Until a condenser is fitted, its gas port must stay closed to moisture and dirt, and the fitter must be able to open it with a finger. The port is a smooth 14 mm bore, 11 mm deep, with a 0.8 mm lead-in at its mouth, in a flat face 20 mm wide. An 8 mm stud stands 19 mm from the bore's axis and rises 31 mm from the face. The part is thrown away after one use and must not scratch the bore, which later seals an O-ring. 20,000 are needed a year.

A soft plug that costs little and cannot mark the bore points to moulded LDPE. The skirt is 8 mm long and 0.2 mm smaller than the bore, so it starts easily. One raised band, 3.5 mm long with sloping ends, is 0.2 mm larger than the bore and does the gripping. A single narrow band keeps the pull low; I estimate 23 N, still to be tested.

A 19 mm brim covers the lead-in. A ring stands on top with an opening 18.6 mm across, wide enough for a finger. It turns its edge toward the stud and clears it by 2.3 mm.

The skirt's wall is 0.9 mm and the brim 1.2 mm, close enough to cool evenly. The skirt is hollow, with 0.5° of draft inside for the core pin. The ring has rounded edges, so the mould can part in its plane.

The model, in CadQuery:

```python
"""Inlet cap."""

from math import radians, tan
import cadquery as cq

inlet_bore = 14
cap_d, cap_t, cap_crown, cap_wall, cap_fillet = 19, 1.2, 0.4, 0.9, 0.5
skirt_length, skirt_play, skirt_draft, brim_draft = 8, 0.2, 0.5, 0.2
band_squeeze, band_ramp, band_z = 0.2, 1, (-6.5, -3)  # a raised band grips the bore, lightly enough for a finger's pull
ring_r, ring_w, ring_t, ring_z = 11, 3.4, 1.6, 8
bore = inlet_bore

root, crest, taper = (bore - skirt_play) / 2, (bore + band_squeeze) / 2, skirt_length * tan(radians(skirt_draft))

ring = (
    cq.Workplane("XY", origin=(0, 0, ring_z))
    .moveTo(ring_r, 0)
    .slot2D(ring_w, ring_t)
    .revolve(360, (0, 0, 0), (0, 1, 0))
    .intersect(cq.Workplane("XY").box(4 * ring_r, 4 * ring_r, 4 * ring_r, centered=(True, True, False)))
)

cap = (
    cq.Workplane("XZ")
    .polyline([
        (0, 0), (root - cap_wall, 0), (root - cap_wall + taper, -skirt_length), (root, -skirt_length),
        (root, band_z[0] - band_ramp), (crest, band_z[0]), (crest, band_z[1]), (root, band_z[1] + band_ramp),
        (root, 0), (cap_d / 2, brim_draft), (cap_d / 2, cap_t), (0, cap_t + cap_crown),
    ])
    .close()
    .revolve(360, (0, 0, 0), (0, 1, 0))
    # both circles where the skirt meets the brim
    .edges(cq.selectors.BoxSelector((-1, -1, -0.01), (1, 1, 0.01)))
    .fillet(cap_fillet)
)

result = cap.union(ring)
```
